The driven end of a ball screw needs a housing that takes all its thrust: 1.27 kN either way at stall. Datum: the screw's axis in the face toward the carriage; x runs toward the motor.

Inside sit an angular contact bearing, 22 x 7 mm, from x -0.5 to 6.5, and a thrust bearing, 16 x 5 mm, from x 8.25 to 13.25, which the screw's 8 mm journal centres. A nut clamps the two toward each other against the housing. Two 12 mm g6 guide shafts pass through at y ±29 and must slide.

The base's top lies 21.5 mm below the axis. It offers 4 mm dowels at x 6, y ±25, standing 5 mm up; M5 slot nuts at x 6, y ±15; M4 threads at x 18, y ±25. A 20 mm coupling turns on the axis from x 17.5 on. The load passes 17.5 mm above the axis. Dry room, 1,500 a year.

Thrust 21.5 mm above the base tips the housing with 27 N m. An upright 12 mm thick alone would give the M5 screws a lever of only 6 mm, so a foot runs out to x 24 and puts the M4 screws 18 mm from the tipping edge. The foot is 10 mm high and clears the coupling by 1.5 mm.

The bearings leave a web between them, 1.5 mm thick after a 0.25 mm relief that keeps the inner ring off the floor. Thrust away from the motor puts at most 159 MPa of bending stress in it, reckoned as a cantilever; 6061-T6 yields at about 270. Thrust the other way goes into solid metal outside the recess.

The thrust bearing's recess is 17 mm wide, since the journal centres that bearing. I mill the 22 mm seat and the shaft passages in one set-up, so their pitch is true. One dowel hole is round, the other a slot that points to it. Finish: tumbled, anodised black.

The part in CadQuery (millimetres):

```python
"""Support. The origin is on the screw's axis, in the face toward the carriage.
Here z runs toward the motor (the brief's x), x runs across (the brief's y) and y is up."""

import cadquery as cq

WIDTH = 80
AXIS_Z = 41.5  # screw and guide shafts above the base's underside
SHAFT_Y = 29
EDGE = 0.3  # broken edges, and the mouths of bearing seats, dowel holes and M5 counterbores
LEAD_IN = 0.5  # mouths of the guide shafts' passages
CORNER_R = 0.5
CLEAR = {3: 3.5, 4: 4.5, 5: 5.5}
COUNTERBORE = {4: 8, 5: 9.5}
DOWEL_D = 4
DOWEL_PILOT = 3.8
DOWEL_SEAT, DOWEL_DRILLED = 6, 7  # depths from the sole
DOWEL_SLOT_W, DOWEL_SLOT_L = 4.02, 5  # the far dowel stands in a slot that points to the near one
BASE_H = 20
TOP_SLOT_Y = 15
GROOVE_Y = 25
SHAFT_SEAT_D = 12.02  # 12 G7, right through
SUPPORT_T, SUPPORT_H = 12, 38
FOOT_L, FOOT_H = 24, 10
SUPPORT_HEAD_DEEP, FOOT_HEAD_DEEP = 6, 5.5
FOOT_SCREW_AT = (SUPPORT_T + FOOT_L) / 2
FIXED_SEAT_DEEP = 6.5
RELIEF_D, RELIEF_DEEP = 19, 0.25  # the seat's floor touches the outer ring only
WEB_T, WEB_HOLE_D = 1.5, 9  # the wall between the two bearings
THRUST_SEAT_D = 17
THRUST_SEAT_DEEP = SUPPORT_T - FIXED_SEAT_DEEP - RELIEF_DEEP - WEB_T
FIXED_D = 22
SIDES = (-1, 1)

SHAFT_SPOTS = [(s * SHAFT_Y, 0) for s in SIDES]
SUPPORT_SOLE = BASE_H - AXIS_Z

back = cq.Workplane("XY")
front = cq.Workplane("XY", origin=(0, 0, SUPPORT_T))
top = cq.Workplane("ZX", origin=(0, SUPPORT_SOLE + SUPPORT_H, SUPPORT_T / 2))
foot = cq.Workplane("ZX", origin=(0, SUPPORT_SOLE + FOOT_H, FOOT_SCREW_AT))
sole = cq.Workplane("XZ", origin=(0, SUPPORT_SOLE, SUPPORT_T / 2))

above_foot = cq.Workplane("XY", origin=(0, SUPPORT_SOLE + FOOT_H, SUPPORT_T)).box(
    WIDTH, SUPPORT_H, FOOT_L, centered=(True, False, False)
)
support = (
    cq.Workplane("XY", origin=(0, SUPPORT_SOLE, 0))
    .box(WIDTH, SUPPORT_H, FOOT_L, centered=(True, False, False))
    .edges("|Z")
    .fillet(CORNER_R)
    .cut(above_foot)
)

# H7 for bearing 708A
support = (
    support.copyWorkplane(back)
    .circle(FIXED_D / 2)
    .cutBlind(FIXED_SEAT_DEEP)
    .faces("<Z")
    .edges()
    .chamfer(EDGE)
    .copyWorkplane(back)
    .circle(RELIEF_D / 2)
    .cutBlind(FIXED_SEAT_DEEP + RELIEF_DEEP)
)

# for bearing F8-16M, which centres itself on its balls
support = (
    support.copyWorkplane(front)
    .cboreHole(WEB_HOLE_D, THRUST_SEAT_D, THRUST_SEAT_DEEP)
    .edges(cq.selectors.NearestToPointSelector((0, 0, SUPPORT_T)))
    .chamfer(EDGE)
)

# guide shafts
support = (
    support.copyWorkplane(front)
    .pushPoints(SHAFT_SPOTS)
    .hole(SHAFT_SEAT_D)
    .edges("%CIRCLE")
    .filter(lambda e: abs(e.radius() - SHAFT_SEAT_D / 2) < 1e-4)
    .chamfer(LEAD_IN)
)

# M5 screws from the top, M4 screws in the foot
support = (
    support.copyWorkplane(top)
    .pushPoints([(0, s * TOP_SLOT_Y) for s in SIDES])
    .cboreHole(CLEAR[5], COUNTERBORE[5], SUPPORT_HEAD_DEEP)
    .faces(">Y")
    .edges("%CIRCLE")
    .chamfer(EDGE)
    .copyWorkplane(foot)
    .pushPoints([(0, s * GROOVE_Y) for s in SIDES])
    .cboreHole(CLEAR[4], COUNTERBORE[4], FOOT_HEAD_DEEP)
)

# near dowel's hole
support = (
    support.copyWorkplane(sole)
    .pushPoints([(-GROOVE_Y, 0)])
    .cboreHole(DOWEL_PILOT, DOWEL_D, DOWEL_SEAT, DOWEL_DRILLED)
    .edges(cq.selectors.NearestToPointSelector((-GROOVE_Y, SUPPORT_SOLE, SUPPORT_T / 2)))
    .chamfer(EDGE)
)

# far dowel's slot, with its lead-in and the hole that it is milled from
support = (
    support.copyWorkplane(sole)
    .pushPoints([(GROOVE_Y, 0)])
    .slot2D(DOWEL_SLOT_L, DOWEL_SLOT_W)
    .cutBlind(-DOWEL_SEAT)
    .edges(
        cq.selectors.BoxSelector(
            (GROOVE_Y - DOWEL_SLOT_L, SUPPORT_SOLE - 0.1, SUPPORT_T / 2 - 3),
            (GROOVE_Y + DOWEL_SLOT_L, SUPPORT_SOLE + 0.1, SUPPORT_T / 2 + 3),
        )
    )
    .chamfer(EDGE)
    .copyWorkplane(sole)
    .pushPoints([(GROOVE_Y, 0)])
    .hole(DOWEL_PILOT, DOWEL_DRILLED)
)

result = support
```
